Needed: 200 a year of the piece between a bought swivel caster and the folding leg above it, on a tracked wheelchair.

Datum is the caster's swivel axis, at the top face of its mounting plate. That plate is 86 mm across the chair by 64 mm fore and aft and 3 mm thick, with four 6.6 mm holes at 70 by 48 mm. The leg is a steel box section, 50 mm across by 60 mm fore and aft with a 2 mm wall; its centre stands 14 mm ahead of the swivel axis and its end is cut square. A pivot boss, 36 mm in diameter and 70 mm long, runs across the chair through the leg's centre, its axis 27 mm above the datum. A spanner or key can only come from below.

The worst load is a 20 mm door sill: about 600 N up and 700 N rearward at the wheel's axle, which lies 73 mm below the datum and trails 35 mm. Casters wear out and get replaced.

A caster that is replaced from below wants threads above it, with no loose nuts to hold. So this is a 6 mm plate of S235, laser-cut, tapped M6 at the caster's four holes and welded to the leg.

It measures 88 by 86 mm and is shifted 7 mm forward. That leaves 6 mm of plate ahead of the leg for the weld and 12 mm behind the rear holes. The holes lie 10 mm outside the leg's walls, so screw tips can come through. The pivot boss leaves them only 4 mm above the front holes: M6 x 10 screws stand out 1 mm, and none may be longer than 12 mm, or it can strike the boss before it clamps the caster.

The sill's moment is 600 × 35 + 700 × 73 = 72 N m. Over the 48 mm between screw rows that is 1.5 kN, or 750 N a screw. Each screw bends a 10 mm overhang: 7.5 N m on a strip about 30 mm wide gives 42 MPa.

A 40 mm hole opens into the leg.

CAD program (CadQuery, mm):

```python
"""Caster foot."""

import cadquery as cq

FRONT_Y = 38
CASTER_Y = 52
CASTER_HOLES = [(u, v) for u in (-35, 35) for v in (-24, 24)]

result = (
    cq.Workplane("XY")
    .box(88, 86, 6, centered=(True, True, False))
    .translate((0, -7, 0))
    .edges("|Z")
    .fillet(6)
    .faces(">Z")
    .workplane(origin=(0, 0, 6))
    .pushPoints(CASTER_HOLES)
    .hole(6)
    .faces(">Z")
    .workplane(origin=(0, 0, 6))
    .pushPoints([(0, FRONT_Y - CASTER_Y)])
    .hole(40)
)
```
